- Bottom of a transport robot's frame; 200 a year, indoors.
- Datum: middle of the drive axle, x left, y astern, mm. Underside 28 above the floor; the body allows 618 x 903.
- Standing on it: webs at x ±130 to ±134; gussets at y 245; stays at y −245; pivot lugs round (±170, −110), 1.1 kN a side, with ribs out to x ±206 at y −78 and −142. The swing arms' rubber stops, 20 across, strike it at (±170, −220).
- Keep clear: wheels beyond x ±228, y ±98; brakes beyond ±184, y ±54; castors sweeping 127 circles at (±205, −315), which also rock fore and aft, (205, 352) and (−205, 315); 28 washers at (±108, ±312), fitted from below; mast screws and socket round (0, −386).
- Screws from below, M6: lift drive (±60; −320, −215, −110), springs (±170, 105). M5: battery slides (±78; 150, 380), its plug (±45, 107.5), contacts (±102, ±118; 424).
- M4 from above: wheel arches (±250, ±280; ±113), computer (222 ±65, 186 ±42), converter (−222 ±60, 186 ±37), six cable ties.

The plate is one skin of a box, so its outline and holes matter more than its thickness. I laser-cut it from 4 mm S355, which welds well and gives an M4 thread nearly six turns without inserts. Those threads are tapped after welding, so heat and spatter can't spoil them.

The outline follows the body at 616 x 901 mm. Each wheel bay is stepped: 226 mm from the middle for the tyre, and 182 mm only where the brake needs it, which leaves more plate beside the axle. Castor holes are 132 mm, some 2 mm clear of the swept circle all round; the front two are lengthened by 10 mm for the rocking. The stop washers are fitted through 32 mm holes.

M6 and M5 screws get clearance holes of 6.6 and 5.5 mm, as they come from below into the parts above. A 92 x 56 mm window gives access to the mast's screws and socket. There is also a 100 x 230 mm opening under the battery.

The part in CadQuery (millimetres):

```python
"""Floor plate."""

import math
import cadquery as cq

SIDES = (1, -1)  # the robot's left, then its right
CLEAR = {3: 3.4, 4: 4.5, 5: 5.5, 6: 6.6, 8: 9}


def four(x, y):
    return [(sx * x, sy * y) for sy in (-1, 1) for sx in SIDES]


def around(centres, pattern):
    return [(x + u, y + v) for x, y in centres for u, v in pattern]


HALF_W, HALF_L, CORNER_R, BOW_R = 312, 454.5, 140, 1100
ARCH_SCREWS = [(x, y) for x in (250, 280) for y in (-113, 113)]
FLOOR_T = 4
FLOOR_IN = 4
BAY_X, BAY_Y, BRAKE_BAY_X, BRAKE_BAY_Y = 226, 100.5, 182, 56
CASTOR_X, CASTOR_Y, CASTOR_STAGGER = 205, 315, 37  # the rear pair is staggered, so that only one is in a lift's 35 mm gap at a time
FRONT_CASTORS, REAR_CASTORS = [(s * CASTOR_X, -CASTOR_Y) for s in SIDES], [(CASTOR_X, CASTOR_Y + CASTOR_STAGGER), (-CASTOR_X, CASTOR_Y)]
CASTOR_HOLE = 132
CASTOR_SWAY = 10
AXLE_X = 184
ARM_T = 28
ARM_X = AXLE_X - ARM_T / 2
SPRING_Y = 105
GUIDES = four(108, 312)
BED_SCREWS = [(s * 60, y) for y in (-320, -215, -110) for s in SIDES]
COMPUTER, COMPUTER_AT, CONVERTER, CONVERTER_AT = (108, 140, 45), (222, 186), (98, 130, 36), (-222, 186)
BATTERY_Y = 115
PLUG_L = 15
SLIDE_IN = 64
SLIDE_OUT = 92
SLIDE_SCREWS_Y = (150, 380)
PLUG_SCREWS = [(s * 45, BATTERY_Y - PLUG_L / 2) for s in SIDES]
CONTACT_X = 110
CONTACT_Y = 424
INSULATOR_SCREWS = around([(s * CONTACT_X, CONTACT_Y) for s in SIDES], [(-8, 0), (8, 0)])
FLOOR_TRUNK_X = 79
FLOOR_TIES, CROSS_TIE = [(112, 105)] + [(FLOOR_TRUNK_X, y) for y in (0, -85, -165, -290)], (38, -348)


def flange_holes(size):
    return four(size[0] / 2 - 12, size[1] / 2 - 5)


UNIT_SCREWS = [(x + v, y + u) for (x, y), size in ((COMPUTER_AT, COMPUTER), (CONVERTER_AT, CONVERTER)) for u, v in flange_holes(size)]
MAST_W = 92
MAST_D = 46
MAST_Y = -386


def holes(body, points, d):
    return body.pushPoints(points).circle(d / 2).cutBlind(FLOOR_T)


def window(points, width, length, r):
    return cq.Workplane("XY").pushPoints(points).rect(width, length).extrude(FLOOR_T).edges("|Z").fillet(r)


def plan_path(inset, half_w=HALF_W, half_l=HALF_L, corner=CORNER_R, bow=BOW_R):
    """The front half of the body's outline, from the left side round to the right."""
    x = half_w - corner
    angle = math.asin(x / (bow - corner))
    y = half_l - bow + (bow - corner) * math.cos(angle)
    side, r = half_w - inset, corner - inset
    join = (x + r * math.sin(angle), -y - r * math.cos(angle))
    return (
        cq.Workplane("XY")
        .moveTo(side, 0)
        .lineTo(side, -y)
        .tangentArcPoint(join, relative=False)
        .threePointArc((0, inset - half_l), (-join[0], join[1]))
        .tangentArcPoint((-side, -y), relative=False)
        .lineTo(-side, 0)
    )


SPRING_POSTS = [(s * ARM_X, SPRING_Y) for s in SIDES]
SLIDE_X = (SLIDE_IN + SLIDE_OUT) / 2
SLIDE_SCREWS = [(s * SLIDE_X, y) for s in SIDES for y in SLIDE_SCREWS_Y]
ARCH_FEET = [(s * x, s * y) for s in SIDES for x, y in ARCH_SCREWS]

floor = plan_path(FLOOR_IN).close().extrude(FLOOR_T).mirror("XZ", union=True)

# wheel bays
bays = [(s * HALF_W, 0) for s in SIDES]
floor = floor.cut(window(bays, 2 * (HALF_W - BAY_X), 2 * BAY_Y, 10))
floor = floor.cut(window(bays, 2 * (HALF_W - BRAKE_BAY_X), 2 * BRAKE_BAY_Y, 10))

floor = floor.pushPoints(FRONT_CASTORS).slot2D(CASTOR_SWAY + CASTOR_HOLE, CASTOR_HOLE, 90).cutBlind(FLOOR_T)
floor = holes(floor, REAR_CASTORS, CASTOR_HOLE)
floor = holes(floor, GUIDES, 32)  # for the guide posts' stop washers
floor = floor.cut(window([(0, MAST_Y)], MAST_W, MAST_D + 10, 8))  # for the mast's screws and socket
floor = floor.cut(window([(0, 265)], 100, 230, 20))
floor = holes(floor, BED_SCREWS + SPRING_POSTS, CLEAR[6])
floor = holes(floor, SLIDE_SCREWS + INSULATOR_SCREWS + PLUG_SCREWS, CLEAR[5])
floor = holes(floor, ARCH_FEET + UNIT_SCREWS + FLOOR_TIES + [CROSS_TIE], 4)

result = floor
```
